- A dark pane that fills an opening in the roof of a toy drone and hides the electronics below.
- Datum: x from the centreline, y aft, z up; mm.
- The roof is 1.1 thick. The opening is cut straight down, alike on both sides. Corners of one half, with radii: (0, 30.9), (5, 31.1), (8, 29.4) r1.5, (11.6, 31) r1, (10.4, 41) r8, (8.4, 44.8) r2.5, (0, 45.3) r40.
- Outer roof heights at y 32: 46.2 at the centre, 44.8 at x 9.4. At y 48: 44.7 at the centre, 43.8 at x 9.
- It goes in from inside, before the electronics, and must not stand proud outside.
- Load: handling only. 0 to 40 °C.
- 200,000 a year.

The pane should look like tinted glass, so I mould it in smoked PC and need no paint.

Since it enters from inside, I give it a flange that reaches 1.0 mm past the opening and lies under the roof, with 0.1 mm for glue. The flange is 1.1 mm thick. It sets the height and hides the glue line.

The pane itself fills the opening with 0.1 mm of gap all round. Its face follows the roof's curve and lies 0.1 mm below it, so a small error does not leave a raised edge.

Pane and flange together would be 2.2 mm thick. I core the middle from below, over 17.2 x 10.4 mm, which leaves 1.4 mm there. That saves weight and brings the middle closer to the flange's thickness, so the visible face sinks less as it cools.

The model, in CadQuery:

```python
"""Rear window."""

import math
from functools import cache
import cadquery as cq

SKIN = 1.1
ROOF_OUT_X = (22, 29)
ROOF = [
    (-64, 31.4, 4.0, 31.1, 6.6, 30.8, 9.2, 30.4, 26.2, 22.0),
    (-56, 36.7, 4.6, 36.4, 7.6, 36.1, 10.6, 35.8, 31.8, 27.0),
    (-48, 40.6, 5.4, 40.4, 9.0, 40.2, 12.8, 40.3, 36.4, 30.6),
    (-40, 43.3, 6.6, 43.1, 11.0, 42.6, 15.6, 42.9, 39.8, 33.6),
    (-32, 44.9, 7.8, 44.6, 12.6, 43.8, 17.8, 44.4, 42.0, 34.2),
    (-24, 45.8, 8.8, 45.4, 13.4, 44.4, 18.2, 45.0, 42.6, 34.6),
    (-16, 46.6, 9.8, 46.0, 13.6, 44.6, 17.4, 44.5, 41.4, 34.0),
    (-8, 47.7, 10.2, 46.8, 13.0, 45.0, 15.6, 43.6, 38.8, 32.4),
    (0, 48.4, 9.6, 47.4, 12.4, 45.5, 15.0, 43.6, 38.0, 31.6),
    (8, 48.3, 8.4, 47.5, 11.6, 45.5, 14.6, 43.4, 37.6, 31.2),
    (16, 47.7, 7.2, 47.1, 10.8, 45.3, 14.2, 43.3, 37.8, 31.6),
    (24, 47.0, 6.0, 46.6, 10.0, 45.1, 13.8, 43.3, 38.6, 33.4),
    (32, 46.2, 5.0, 45.9, 9.4, 44.8, 13.4, 43.4, 39.8, 36.0),
    (40, 45.5, 4.6, 45.3, 9.0, 44.5, 13.0, 43.5, 40.6, 37.6),
    (48, 44.7, 4.6, 44.5, 9.0, 43.8, 13.0, 42.9, 40.2, 37.4),
    (56, 43.6, 4.6, 43.4, 9.0, 42.7, 13.0, 41.8, 39.0, 36.2),
]
REAR_WINDOW = [(0, 30.9, 0), (5, 31.1, 0), (8, 29.4, 1.5), (11.6, 31, 1), (10.4, 41, 8), (8.4, 44.8, 2.5), (0, 45.3, 40)]  # left half
WINDOW_FLANGE, WINDOW_SINK, GLUE_GAP = 1.0, 0.1, 0.1  # the flange lies under the shell


def flipped(corners):
    """The same outline on the other side of x = 0."""
    return [(-c[0], *c[1:]) for c in reversed(corners)]


def both(half):
    """A whole outline from its half on +x."""
    return half + [c for c in flipped(half) if c[0]]


def outline(corners, inset=0.0, z=0.0):
    """A closed outline through corners (x, y, radius), moved inward by inset."""
    points = [cq.Vector(c[0], c[1], 0) for c in corners]
    if sum(a.cross(b).z for a, b in zip(points, points[1:] + points[:1])) < 0:
        return outline(corners[::-1], inset, z)
    runs = []
    for k, corner in enumerate(corners):
        u, v = (points[k] - points[k - 1]).normalized(), (points[(k + 1) % len(points)] - points[k]).normalized()
        turn = math.atan2(u.cross(v).z, u.dot(v))
        inward = cq.Vector(0, 0, 1).cross(u + v).normalized()
        at = points[k] + inward * (inset / math.cos(turn / 2))
        if len(corner) < 3 or not corner[2]:
            runs.append([at])
            continue
        radius = max(corner[2] - math.copysign(1, turn) * inset, 0.2)
        reach, bulge = radius * abs(math.tan(turn / 2)), math.copysign(radius / math.cos(turn / 2) - radius, turn)
        runs.append([at - u * reach, at + inward * bulge, at + v * reach])
    wire = cq.Workplane("XY", origin=(0, 0, z)).moveTo(runs[0][0].x, runs[0][0].y)
    for k, run in enumerate(runs):
        if k:
            wire = wire.lineTo(run[0].x, run[0].y)
        if len(run) > 1:
            wire = wire.threePointArc(run[1], run[2])
    return wire.close()


def prism(corners, z0, z1, inset=0.0):
    """The outline at z0, drawn straight to z1."""
    return outline(corners, inset, z0).extrude(z1 - z0)


def oblong(x0, x1, y0, y1, radius=0):
    return [(x0, y0, radius), (x1, y0, radius), (x1, y1, radius), (x0, y1, radius)]


def roof_points(row):
    return [(0, row[1]), row[2:4], row[4:6], row[6:8], *zip(ROOF_OUT_X, row[8:])]


def roof_height(row, x):
    points = roof_points(row)
    (x0, z0), (x1, z1) = next((a, b) for a, b in zip(points, points[1:]) if x <= b[0])
    return z0 + (z1 - z0) * (x - x0) / (x1 - x0)


@cache
def under_roof(depth=0.0):
    """All that lies deeper than depth under the roof's surface."""
    sections = []
    for k, row in enumerate(ROOF):
        before, after, points = ROOF[max(k - 1, 0)], ROOF[min(k + 1, len(ROOF) - 1)], roof_points(row)
        falls = [(b[1] - a[1]) / (b[0] - a[0]) for a, b in zip(points, points[1:])]
        left = []
        for i, (x, z) in enumerate(points):
            along = (roof_height(after, x) - roof_height(before, x)) / (after[0] - before[0])
            steep = sum(math.hypot(1, along, fall) for fall in (falls[max(i - 1, 0)], falls[min(i, len(falls) - 1)])) / 2
            left.append(cq.Vector(x, row[0], z - depth * steep))
        line = [cq.Vector(-p.x, p.y, p.z) for p in left[:0:-1]] + left
        edges = [cq.Edge.makeBezier([a, b * 2 - (a + c) * 0.5, c]) for a, b, c in zip(line[::2], line[1::2], line[2::2])]
        corners = [line[-1], cq.Vector(line[-1].x, row[0], 0), cq.Vector(line[0].x, row[0], 0), line[0]]
        sections.append(cq.Wire.assembleEdges(edges + [cq.Edge.makeLine(a, b) for a, b in zip(corners, corners[1:])]))
    return cq.Workplane(obj=cq.Solid.makeLoft(sections))


plan = both(REAR_WINDOW)
cored = oblong(-8.6, 8.6, 32.4, 42.8, 2)

flange = prism(plan, 36, 50, -WINDOW_FLANGE).intersect(under_roof(SKIN + GLUE_GAP))
glass = prism(plan, 36, 50, GLUE_GAP).intersect(under_roof(WINDOW_SINK))
core = prism(cored, 35, 50).intersect(under_roof(SKIN + 0.4))

result = flange.union(glass).cut(under_roof(2 * SKIN + GLUE_GAP)).cut(core)
```
